The axis drives of our router gear a stepper down 3:1 by toothed belt. Please design the driven pulley.

The belt is a 5M, 15 mm wide and 400 mm long, on a 20-tooth motor pulley that has flanges on both sides. Heights are from the reducer's mounting face: belt centred at 54 mm, top of the bearing's inner ring at 40 mm, and a 20 mm clamping washer that bears on the pulley at 65 mm. The inner ring is 21.4 mm across; the fixed housing round it, 48 mm across, also ends at 40 mm. A motor plate starts at 70 mm.

The shaft's seat is 13.98 mm, with a 5 × 5 × 15 mm round-ended key standing 2 mm out of it. Torque reaches 8.5 × 3 = 25.5 N m at motor stall, and the pulley reverses often, at up to 300 rpm. Fine dust gets in. We build 450 a year.

A 3:1 ratio on a 20-tooth driver needs 60 teeth, which at 5 mm pitch gives a rim of 94.4 mm. The pulley is turned from 6061-T6, its belt grooves are milled and its keyway is broached; then it is anodised.

The key is the highly loaded spot. At stall it presses with 25,500 / 8 = 3,200 N on about 2 × 10 mm of keyway wall, or 160 MPa. 6061-T6 yields near 270 MPa, so it holds; a soft alloy would not.

The rim is 22 mm wide, 3.5 mm more than the belt on each side. It has no flanges, because those on the motor pulley already guide the belt.

A 21 mm hub extends 3 mm below the rim. It rests only on the bearing's inner ring and keeps the rim clear of the fixed housing.

A ring-shaped recess, 10 mm deep between radii of 16 and 38 mm, removes about 100 g that the motor would have to reverse. A 12 mm web remains.

The part in build123d (millimetres):

```python
"""Large pulley."""

from math import pi
from build123d import *

CUT = Mode.SUBTRACT


def pair(reach, about=0):
    return (about - reach, about + reach)


HOUSING_TOP = 40
PULLEY_Z = (43, 65)
PULLEY_TEETH = (60, 20)
BELT_PITCH = 5
BELT_CORD = 0.57
PULLEY_R = tuple(BELT_PITCH * n / (2 * pi) - BELT_CORD for n in PULLEY_TEETH)
SEAT_D = 14
KEY = 5
PULLEY_RECESS, HUB_KEYWAY = (16, 38, 10, 2), 2.3  # recess: two radii, depth, corner
BELT_GROOVE = (3.1, 2.1)


def block(x, y, z, mode=Mode.ADD):
    with Locations((min(x), min(y), min(z))):
        Box(abs(x[1] - x[0]), abs(y[1] - y[0]), abs(z[1] - z[0]), align=Align.MIN, mode=mode)


def outline(points):
    """A face through (u, v) or (u, v, corner radius)."""
    with BuildSketch(mode=Mode.PRIVATE) as sketch:
        Polygon(*[p[:2] for p in points], align=None)
        for u, v, radius in (p for p in points if len(p) == 3):
            fillet(sketch.vertices().sort_by_distance((u, v, 0))[0], radius)
    return sketch.sketch


def prism(axis, ends, shape, mode=Mode.ADD):
    """Extrudes an outline along an axis; its coordinates are (y, z), (x, z) or (x, y)."""
    plane = {"x": Plane.YZ.offset(min(ends)), "y": Plane.XZ.offset(-max(ends)), "z": Plane.XY.offset(min(ends))}[axis]
    extrude(plane * (outline(shape) if isinstance(shape, list) else shape), abs(ends[1] - ends[0]), dir=plane.z_dir, mode=mode)


def turned(profile, axis="z", mode=Mode.ADD):
    """Revolves (radius, position) about the z or y axis."""
    revolve((Plane.XZ if axis == "z" else Plane.XY) * outline(profile), Axis.Z if axis == "z" else Axis.Y, mode=mode)


def keyway(d, width, depth, ends, axis="z"):
    """A hub's keyway toward +x."""
    reach, across = (0, d / 2 + depth), pair(width / 2)
    block(*((reach, across, ends) if axis == "z" else (reach, ends, across)), CUT)


def belt_grooves(radius, count, ends):
    width, depth = BELT_GROOVE
    with BuildSketch(mode=Mode.PRIVATE) as grooves:
        with PolarLocations(radius + 1, count):
            SlotOverall(2 * depth + 2, width)
    prism("z", ends, grooves.sketch, CUT)


r, (low, top), (hub, rim, depth, corner) = PULLEY_R[0], PULLEY_Z, PULLEY_RECESS
with BuildPart() as part:
    turned([(SEAT_D / 2, HOUSING_TOP), (10.5, HOUSING_TOP), (10.5, low), (r, low), (r, top), (rim, top), (rim, top - depth, corner), (hub, top - depth, corner), (hub, top), (SEAT_D / 2, top)])
    belt_grooves(r, PULLEY_TEETH[0], PULLEY_Z)
    keyway(SEAT_D, KEY, HUB_KEYWAY, (HOUSING_TOP, top))

result = part.part
```
